Each phase of a 200 V servo motor enters through a plug on top and must reach a ring-shaped board behind the winding. One conductor per phase does this, buried in moulded resin.

In mm, x rearward from the plug's middle and y up from the shaft's axis:
- The plug grips two blades, each 4.2 wide and 0.5 thick, centred at x = ±3.05. Their tips stand at y = 44.8, and the resin's surface at y = 41.
- The board lies from x = 10.2 to 11.8, with a 1.5 mm hole at y = 28.2.
- Live coils end at x = 6.7, up to y = 35. The earthed core ends at x = 1 and reaches y = 37.2.
- Neighbouring phases stand 3.1 apart, side by side.
- 4.6 A continuous, 16.9 A in peaks.
- Yearly need: 60,000.

Plug, board hole and both blades lie in one plane, so the whole conductor can be a flat blank with no bend. I stamp it from 0.5 mm brass C260, the thickness the plug wants, then tumble and gild it.

A strap 1.4 mm deep joins the two blades 0.9 mm below the resin's surface and 1.5 mm above the core. From its rear end a leg goes down between x = 7.9 and 9.3, which keeps it 1.2 mm from the coils and 0.9 mm from the board. It ends in a tail 1.2 mm wide that passes through the board and stands out by 0.8 mm for soldering.

The tail is the smallest section, 0.6 mm², and carries 7.7 A/mm² at the continuous current. The path is about 24 mm long, some 2 milliohms, so it makes only about 0.05 W. The blades' and tail's tips are bevelled by 0.3 mm to find their way in.

The part in CadQuery (millimetres):

```python
"""Power contact."""

import cadquery as cq

SQUARE = 80
POWER_AT = 71
POWER_PAD_H = 1
BLADE_ROW = 3.05
CONTACT_T = 0.5
BLADE_W, BLADE_H, BLADE_TIP = 4.2, 3.8, 0.3
BRIDGE_Y, STRAP_W, LEG_AT, TAIL_W, TAIL_Y, TAIL_END = 38.7, 1.4, 78.9, 1.2, 28.2, 83.6  # the tails stand in the star board
POWER_PAD_Y = SQUARE / 2 + POWER_PAD_H
BLADE_IN, BLADE_OUT, STRAP_TOP = BLADE_ROW - BLADE_W / 2, BLADE_ROW + BLADE_W / 2, BRIDGE_Y + STRAP_W


def contact_fork():
    """Two blades on a strap, from the rear round to the front; x from the middle of the receptacle toward the rear, y from the motor's axis."""
    top = POWER_PAD_Y + BLADE_H
    blade = lambda a, b: [(b, STRAP_TOP), (b, top - BLADE_TIP), (b - BLADE_TIP, top), (a + BLADE_TIP, top), (a, top - BLADE_TIP), (a, STRAP_TOP)]
    return [*blade(BLADE_IN, BLADE_OUT), *blade(-BLADE_OUT, -BLADE_IN)[:-1], (-BLADE_OUT, BRIDGE_Y)]


def power_outline():
    leg, end, low, high = LEG_AT - POWER_AT, TAIL_END - POWER_AT, TAIL_Y - TAIL_W / 2, TAIL_Y + TAIL_W / 2
    back, knee = leg + STRAP_W, STRAP_W
    return [*contact_fork(), (leg - knee, BRIDGE_Y), (leg, BRIDGE_Y - knee), (leg, low), (end - BLADE_TIP, low), (end, low + BLADE_TIP), (end, high - BLADE_TIP),
            (end - BLADE_TIP, high), (back, high), (back, BRIDGE_Y - knee + 0.6), (leg - knee + 0.6, STRAP_TOP)]


contact = cq.Workplane("XY").polyline(power_outline()).close().extrude(CONTACT_T)

result = contact
```
